Satellite antennas on a farm drone stand on short rods above two of its arms. Design the piece that holds a rod on an arm.

- Datum: the arm tube's axis. The tube is 38.1 mm in diameter with a 1.2 mm wall, and mustn't be drilled here because leads run inside.
- The rod is 6.35 mm in diameter and 50 mm long, square to the tube. The antenna sits on its top end, with its underside 76 mm above the axis.
- The antenna weighs 32 g and is 14 mm high. Allow ten times its weight sideways in a hard landing, about 3 N.
- About 110 mm of the arm is free lengthwise.
- The antenna's direction must be adjustable round the tube when it is fitted.
- It meets rain, sun and crop chemicals.
- 200 a year.

No holes in the tube and a setting that can be turned both point to a clamp. I make it as a slit collar, 14 mm long with a 3 mm wall. A 2 mm slit underneath runs between two lugs, and an M4 cross bolt draws them together.

On top stands a tapered post. Its socket is 12 mm deep and starts 26 mm above the tube's axis, so a 50 mm rod ends at the required 76. The socket is 6.65 mm wide, which leaves 0.3 mm for glue.

The load is small. At the socket's floor, 3 N acts 57 mm higher up and gives about 0.9 MPa.

Collar, lugs and post in one piece would take several set-ups to mill. Printed in PA12 powder they need no mould, and the nylon is springy enough for the slit to close.

The model, in build123d:

```python
"""Mast foot. A slit collar on the arm, with a socket for the antenna's mast."""

from build123d import *

SLIP = 0.3  # printed sockets over tubes
CLEAR = {3: 3.4, 4: 4.5, 5: 5.5}  # clearance holes
INNER_D = 38.1
MAST_D = 6.35
MAST_FOOT = 26
TO_X = Rot(0, 90, 0)
TO_Y = Rot(-90, 0, 0)
UP = (Align.CENTER, Align.CENTER, Align.MIN)
DOWN = (Align.CENTER, Align.CENTER, Align.MAX)

lug_z = -INNER_D / 2 - 8
with BuildPart() as piece:
    with BuildSketch(Plane.YZ):
        Circle(INNER_D / 2 + 3)
        with Locations((0, lug_z + 2)):
            RectangleRounded(14, 15, 2)
    extrude(amount=7, both=True)
    with Locations((0, 0, INNER_D / 2)):
        Cone(6.8, 5.8, MAST_FOOT - INNER_D / 2 + 12, align=UP)
    with Locations(TO_X):
        Hole(INNER_D / 2)
    with Locations((0, 0, MAST_FOOT + 12)):
        Hole((MAST_D + SLIP) / 2, 12)
    Box(20, 2, 40, align=DOWN, mode=Mode.SUBTRACT)
    with Locations(Pos(0, 0, lug_z) * TO_Y):
        Hole(CLEAR[4] / 2)

result = piece.part
```
